The half of a toy robot's hollow right thigh that faces the pelvis. Datum: the hip axis at the thigh's parting plane; x toward the pelvis. Positions are (y rearward, z up).

- Pelvis: side at x 9.4. A 5.6 mm peg at (0, 0) carries the body.
- A 6 mm pelvis peg at (9.5, −3) must stop the swing at ±12°, with 34 N.
- A rocker's round tip, 4.4 mm across and 4 mm wide, at x 8, (−8, 0), must follow the thigh up and down.
- Shin: 7 mm hub at (−3.5, −51), in a mouth reaching x 11.75. Beyond the mouth a round boss, 9.5 mm in radius, surrounds the hub's axis; behind y 4 the shin rises to z −43.5.
- The thigh carries a link's eye, 4.45 mm bore, 3.2 mm thick, centred at x 13.3, (−8.5, −59).
- Another link, 6 mm wide about x 0, hangs on the end of the 6 mm pelvis peg, runs down inside the thigh and leaves it at the rear, between z −34 and −43, for the shin.
- A motor lead with a small two-way plug comes from the pelvis near (−2, −8) and leaves at the knee.
- 300,000 yearly.

Five moving neighbours meet this half, all along x, so I split the thigh across x and mould it in ABS without slides. Walls are 1.6 mm.

The upper flank is flat at x 9, 0.4 mm from the pelvis. Its hip hole is 5.85 mm and sits 0.125 mm high. The body's weight presses the peg to the hole's lower side, and the thigh then stands at its true height.

The notch for the second peg opens rearward, and its flanks lie 12° to each side, so the swing stops there without extra parts. A rectangular eye, 5 mm wide and about 4.8 mm high, moves the rocker's tip up and down and lets it slide in the other directions.

Below, a tongue 11.5 mm deep enters the shin, with a 7.5 mm knee hole and a 4.2 mm pin for the link. A window of 6.8 × 4.4 mm passes the plug, and a notch at the knee lets the wires out. Two screw bosses with spigots locate the outer half.

The part in FreeCAD (millimetres):

```python
"""Thigh inner right. The hip axis lies at y = 2, z = 139, and the parting plane at x = 0.

It is drawn as a left one, whose inner half lies toward -x; the last step mirrors it, so that x points toward the pelvis.
"""

import math
import FreeCAD as App
import Part
from FreeCAD import Vector

WALL = 1.6
DRAFT = math.tan(math.radians(1))
PLAY = 0.25  # running clearance of moulded pivots
SCREW_PILOT = 1.8
BOSS_D, TUBE_D, SPIGOT = 4.6, 7, 1
SEAM = 2  # y at which head, torso and shoulders part
HIP = (SEAM, 139)
KNEE = (-1.5, 88)
HIP_SWING = 12
LINK_TOP = (11.5, 136)
STAY_TOP = (-6.5, 80)
KNEE_R = 9.5
TONGUE_W = 11.5
LINK_W = 6
LINK_PEG = 6
STAY_PIN = 4.2
SEATED = {"hip": 90, "knee": 290, "rocker": 270}
WIRE_WINDOW = (-3.2, 3.6, 128.6, 133)
THIGH = [(90.5, -23, 9, 17), (100, -22.6, 11, 17), (107, -22, 13, 17), (113, -21, 14.5, 15), (124, -18.3, 17.3, 15), (135, -13.8, 18.5, 15), (142, -10.3, 17, 15), (147, -5.8, 12.8, 15), (149.6, -1.5, 7, 15)]
THIGH_BEVEL = 5
TONGUE = [(-16.2, 96), (-16.2, 84, 3), (-10.5, 76.4, 2), (-3.5, 76.4, 2), (4.8, 84.5, 3), (4.8, 96)]
HIP_FLANK, HIP_LEDGE, HIP_PEG = 9, 123.3, 5.6
THIGH_SCREWS = [(-9.5, 109), (-3, 121.5)]
ROCKER_Y = -6
ROCKER_W = 4
ROCKER_TIP = 4.4


def polar(centre, radius, angle):
    return centre[0] + radius * math.cos(math.radians(angle)), centre[1] + radius * math.sin(math.radians(angle))


def rect(a0, a1, b0, b1, rounding=0):
    return [(a0, b0, rounding), (a1, b0, rounding), (a1, b1, rounding), (a0, b1, rounding)]


def outline(corners, h, inset=0):
    """The edges through corners (y, z, rounding), drawn in by inset, at x = h."""
    flat = [Vector(c[0], c[1], 0) for c in corners]
    sense = math.copysign(1, sum(p.cross(q).z for p, q in zip(flat, flat[1:] + flat[:1])))
    normals = [Vector(0, 0, sense).cross(q - p).normalize() for p, q in zip(flat, flat[1:] + flat[:1])]
    flat = [p + (m + n) * (inset / (1 + m.dot(n))) for p, m, n in zip(flat, normals[-1:] + normals, normals)]
    spots = [Vector(h, p.x, p.y) for p in flat]
    turns = []
    for corner, before, p, after in zip(corners, spots[-1:] + spots, spots, spots[1:] + spots[:1]):
        r = corner[2] if len(corner) > 2 else 0
        ends = [p + (q - p) * min(r / (q - p).Length, 0.45) for q in (before, after)]
        turns.append([ends[0], p, ends[1]] if r else [p])
    edges = []
    for turn, following in zip(turns, turns[1:] + turns[:1]):
        if len(turn) > 1:
            curve = Part.BezierCurve()
            curve.setPoles(turn)
            edges.append(curve.toShape())
        edges.append(Part.makeLine(turn[-1], following[0]))
    return edges


def flank(a, b):
    """The face between two edges: a plane, if they lie in one."""
    if isinstance(a.Curve, Part.Line):
        p, q = [v.Point for v in a.Vertexes]
        s, r = [v.Point for v in b.Vertexes]
        return Part.Face(Part.makePolygon([p, q, r, s, p]))
    return Part.makeRuledSurface(a, b)


def prism(corners, *levels):
    """A solid along x through levels (height, inset) of one outline."""
    rims = [outline(corners, *level) for level in levels]
    faces = [Part.Face(Part.Wire(rims[0])), Part.Face(Part.Wire(rims[-1]))]
    for low, high in zip(rims, rims[1:]):
        faces += [flank(a, b) for a, b in zip(low, high)]
    shell = Part.makeShell(faces)
    shell.sewShape()
    return Part.makeSolid(shell)


def drafted(corners, start, end, inset=0, draft=DRAFT):
    """A prism that narrows from start to end."""
    return prism(corners, (start, inset), (end, inset + abs(end - start) * draft))


def turned(at, *profile, start=263):
    """A solid of revolution about the x-parallel axis through at; profile: (radius, height), closed along the axis."""
    ring = [(0, profile[0][1]), *profile, (0, profile[-1][1])]
    seam = [Vector(h, *polar(at, r, start)) for r, h in ring]
    return Part.Face(Part.makePolygon(seam + seam[:1])).revolve(Vector(0, *at), Vector(1, 0, 0), 360)


def post(at, d, tip, root, draft=0.6 * DRAFT):
    """A round post or hole, d across at its tip, that widens toward its root."""
    return turned(at, (d / 2, tip), (d / 2 + abs(root - tip) * draft, root))


def bore(at, d, start, end):
    return post(at, d, start, end, 0)


def blend(rows, z):
    """The sizes at z, on curves that pass through the rows and never overshoot them."""
    k = min(max(sum(r[0] <= z for r in rows) - 1, 0), len(rows) - 2)
    rate = lambda j, i: (rows[j + 1][i] - rows[j][i]) / (rows[j + 1][0] - rows[j][0])
    h, sizes = rows[k + 1][0] - rows[k][0], []
    t = (z - rows[k][0]) / h
    for i in range(1, len(rows[0])):
        pairs = [(rate(max(j - 1, 0), i), rate(min(j, len(rows) - 2), i)) for j in (k, k + 1)]
        p, q = (2 * a * b / (a + b) if a * b > 0 else 0 for a, b in pairs)
        sizes.append((1 + 2 * t) * (1 - t) ** 2 * rows[k][i] + t * (1 - t) ** 2 * h * p + t * t * (3 - 2 * t) * rows[k + 1][i] + t * t * (t - 1) * h * q)
    return sizes


def sections(rows, wall, count=20):
    """Rows (z, start, end, depth at the start, depth at the end, ...) at even steps along a body that is smaller by wall all round."""
    low, high = rows[0][0], rows[-1][0]

    def row(z):
        reach = [min(max(z + wall * math.sin(k * math.pi / 24), low), high) for k in range(-12, 13)]
        near = [(blend(rows, s), math.sqrt(max(wall ** 2 - (s - z) ** 2, 0))) for s in reach]
        sizes = [sign * min(sign * r[i] - d for r, d in near) for i, sign in enumerate((-1, 1, 1, 1))]
        return (z, *sizes, *blend(rows, min(max(z, low), high))[4:])

    fine = [row(low + wall + (high - low - 2 * wall) * k / 120) for k in range(121)]
    run = [0]
    for a, b in zip(fine, fine[1:]):
        run.append(run[-1] + math.hypot(b[0] - a[0], max(abs(v - u) for u, v in zip(a[1:5], b[1:5]))))
    even = []
    for k in range(count + 1):
        s = run[-1] * k / count
        i = min(sum(r <= s for r in run), 120) - 1
        even.append(row(fine[i][0] + (fine[i + 1][0] - fine[i][0]) * (s - run[i]) / (run[i + 1] - run[i])))
    return even


def bevelled_section(place, past, u0, u1, w0, w1, c0, c1, crown):
    """Half of an octagon with softened corners: bevels c0 and c1, and a front and back that slope by crown."""
    v0, v1 = w0 - 0.85 * c0, w1 - 0.85 * c1
    corners = [place(*p) for p in ((u0 - past * crown, -past), (u0 + v0 * crown, v0), (u0 + c0 + v0 * crown, w0), (u1 - c1 - v1 * crown, w1), (u1 - v1 * crown, v1), (u1 + past * crown, -past))]
    poles = [corners[0]]
    for before, p, after in zip(corners, corners[1:], corners[2:]):
        poles += [p + (before - p) * min(1.6 / (before - p).Length, 0.35), p, p + (after - p) * min(1.6 / (after - p).Length, 0.35)]
    poles.append(corners[-1])
    curve = Part.BSplineCurve()
    curve.buildFromPolesMultsKnots(poles, [3] + [1] * 11 + [3], [float(k) for k in range(13)], False, 2)
    return Part.Wire([curve.toShape(), Part.makeLine(corners[-1], corners[0])])


def skin(rows, wall=0):
    """The half of a sculpted body that leaves its mould along x, smaller by wall. It reaches a little past its parting, and its ends have draft."""
    low, high, wires = rows[0][0], rows[-1][0], []
    for z, *sizes in sections(rows, wall):
        tilt = DRAFT * (low + high - 2 * z) / (high - low)
        place = lambda u, v: Vector(-v, u, z + tilt * v)
        wires.append(bevelled_section(place, 1 + wall / 8, *sizes))
    return Part.makeLoft(wires, True, False, False, 8)


def screw_boss(at):
    return post(at, BOSS_D - 0.06, 3, -40)


def spigot(at):
    """The end of a pilot boss that enters the other half, with its lead-in."""
    r = BOSS_D / 2 - 0.05
    return turned(at, (r - 0.3, SPIGOT), (r, SPIGOT - 0.3), (r, -0.5))


def pilot(at, depth):
    return post(at, SCREW_PILOT - 1.1 * DRAFT * (depth - 3), -depth, 2, 0.55 * DRAFT)


def seated(axis, name):
    """The middle of a hole whose pin, on the axis, bears on one side of it."""
    return polar(axis, PLAY / 2, SEATED[name])


def thigh_body(wall=0):
    bevel = lambda z: min(THIGH_BEVEL, THIGH_BEVEL - (z - 135) / 6) - 0.5 * wall
    rows = [(z, front, back, inner, inner, bevel(z), bevel(z), 0.04) for z, front, back, inner in THIGH]
    w = TONGUE_W - wall
    scoops = [
        post(KNEE, 2 * (KNEE_R + 0.4 + wall), -w, -25),
        drafted(rect(4.9, 25, 80, 98.5, 1), -25, 3, -wall - 0.4),
        prism(rect(-40, 40, HIP_LEDGE, 170), (-25, -wall - 0.3), (wall - HIP_FLANK, -wall)),  # the flank that lies against the pelvis
    ]
    tongue = prism(TONGUE, (0.8, wall), (0.6 - w, wall + 0.2), (0.02 - w, wall + 0.7))
    return skin(rows, wall).cut(scoops).fuse(tongue).removeSplitter()


def hip_notch():
    """The notch for the pelvis's link peg; its two flanks stop the leg."""
    way = math.degrees(math.atan2(LINK_TOP[1] - HIP[1], LINK_TOP[0] - HIP[0]))
    edge = lambda turn, r: polar(polar(HIP, r, way + turn * HIP_SWING), LINK_PEG / 2 + 0.06, way + turn * (HIP_SWING + 90))
    return [edge(1, 6.6), polar(HIP, 6.6, way), edge(-1, 6.6), edge(-1, 24), edge(1, 24)]


def thigh_half():
    slot = -(LINK_W / 2 + 0.4)
    bosses = [screw_boss(at) for at in THIGH_SCREWS] + [post(HIP, HIP_PEG + 2.5, 2, -20)]
    bosses.append(drafted(rect(ROCKER_Y - 8, HIP[0], HIP[1] - 4.2, HIP[1] + 3.9), -12, 3.4 - HIP_FLANK))  # deepens the rocker's eye
    eye_z, eye_h = seated(HIP, "rocker")[1], ROCKER_TIP / 2 + 0.18

    half = thigh_body().cut(thigh_body(WALL).cut(bosses))
    half = half.cut([
        Part.makeBox(20, 200, 400, Vector(0, -100, -100)),  # all that lies on the other side of the parting
        drafted(rect(8, 25, 126, 143), 1, slot),
        drafted(rect(5.6, 25, 96, 105), 1, slot),
        drafted(rect(-11, -3, 70, 80), 1, -3),
    ])  # slots for the link, and the wires' way out
    half = half.cut([
        post(seated(HIP, "hip"), HIP_PEG + PLAY, -HIP_FLANK - 0.1, 1, DRAFT / 2),
        bore(seated(KNEE, "knee"), TUBE_D + 0.25 + PLAY, 0, -20),
    ])
    stay_pin = turned(STAY_TOP, (STAY_PIN / 2, 1 - TONGUE_W), (STAY_PIN / 2 - 0.03, -14.8), (STAY_PIN / 2 - 0.3, -15.1))
    half = half.fuse([spigot(at) for at in THIGH_SCREWS] + [stay_pin]).removeSplitter()
    half = half.cut([pilot(at, 12) for at in THIGH_SCREWS])
    half = half.cut([
        prism(hip_notch(), (1, -0.15), (-HIP_FLANK - 1, 0.03)),
        drafted(rect(*WIRE_WINDOW, 1), -5, -12),
        drafted(rect(ROCKER_Y - ROCKER_W / 2 - 0.5, ROCKER_Y + ROCKER_W / 2 + 0.5, eye_z - eye_h, eye_z + eye_h, 0.7), -5, -12, draft=0),
    ])  # peg notch, wire window and the rocker's eye
    return half.removeSplitter()


piece = thigh_half()

result = piece.mirror(Vector(0, 0, 0), Vector(1, 0, 0))
Part.show(result)
```
